A drone motor needs a shaft that holds its rotor and propeller in two ball bearings and can be drawn out by hand once one screw is undone; the yearly need is 8,000. Heights run from the motor's mounting face: the bearings, of 6 mm bore with inner rings 8.9 mm across, lie at 1 to 6 and 20 to 25 mm, the rotor's 7 mm bore is pressed on from 29.5 to 35.8 mm, and a propeller hub of 6 mm bore sits from 36 to 49 mm under an M6 locknut 9.1 mm high. At the lower end an M3 x 6 screw and a 1 mm washer squeeze a 1 mm O-ring against the lower inner ring, and through them the propeller pulls up with 65 N.

I choose stainless 420 because it can be turned and threaded soft, then hardened, and ground only where it fits something.

The journal is 5.985 mm, so it slides in both inner rings and comes out by hand. The rotor's seat is 7.025 mm, a press in the 7 mm bore.

Between them a 9.6 mm collar stops the rotor at 29.5 mm. A collar of that size would rub the bearing's outer parts, so a 7.9 mm step, 0.8 mm high, touches the inner ring alone.

The lower end stands at 0.25 mm, 0.75 mm below the bearing. The washer seats on the shaft and squeezes the 1 mm O-ring by a quarter, which takes up the play.

The M6 thread starts at 47.5 mm, inside the hub, so the nut always clamps plastic and never runs out of thread. It ends at 59.5 mm, just past the nut. At the 4.6 mm relief, 65 N adds only 4 MPa.

CAD program (CadQuery, mm):

```python
"""Shaft."""

import math
import cadquery as cq

TAP_ROOM = 2
BASE_TOP = 25
BEARING_BORE = 6
JOURNAL_D = BEARING_BORE - 0.015
BELL_ROOF = 29.5
BELL_TOP = 36
SHAFT_END, SHAFT_TOP, SHAFT_COLLAR_D, SHAFT_SEAT_D, SHAFT_PRESS = 0.25, 59.5, 9.6, 7, 0.025
ABUTMENT_D, ABUTMENT_H = 7.9, 0.8  # touches only the 696's inner ring
SHAFT_PLAY, SHAFT_THREAD_Z, RELIEF_W, RELIEF_D, SHAFT_TAP, CENTRE_HOLE = 0.05, 47.5, 2, 4.6, 7, 1.8
PROP_BORE = 6


def revolved(profile):
    """A solid of revolution about z, from its half section (radius, z)."""
    return cq.Workplane("XZ").polyline(profile).close().revolve(360, (0, 0, 0), (0, 1, 0))


def shaft_profile(stock=0):
    """Half section of the shaft's outside, with stock left on the two ground seats."""
    journal, collar, seat = JOURNAL_D / 2 + stock, SHAFT_COLLAR_D / 2, (SHAFT_SEAT_D + SHAFT_PRESS) / 2 + stock
    stem, seat_top = (PROP_BORE - SHAFT_PLAY) / 2, BELL_TOP - 0.5
    return [(journal - 0.3, SHAFT_END), (journal, SHAFT_END + 0.3), (journal, BASE_TOP), (ABUTMENT_D / 2, BASE_TOP),
            (ABUTMENT_D / 2, BASE_TOP + ABUTMENT_H), (collar, BASE_TOP + ABUTMENT_H), (collar, BELL_ROOF),
            (seat, BELL_ROOF), (seat, seat_top - 0.3), (seat - 0.3, seat_top), (stem, seat_top), (stem, SHAFT_THREAD_Z - RELIEF_W),
            (RELIEF_D / 2, SHAFT_THREAD_Z - RELIEF_W), (RELIEF_D / 2, SHAFT_THREAD_Z), (3, SHAFT_THREAD_Z), (3, SHAFT_TOP - 0.7), (2.3, SHAFT_TOP)]  # M6


shaft = (
    revolved([(0, SHAFT_END), *shaft_profile(), (CENTRE_HOLE * math.tan(math.radians(30)), SHAFT_TOP), (0, SHAFT_TOP - CENTRE_HOLE)])
    .faces("<Z").workplane().hole(2 * 1.5, SHAFT_TAP)  # M3
    .faces("<Z").workplane().hole(2 * 1.25, SHAFT_TAP + TAP_ROOM)
)

result = shaft
```
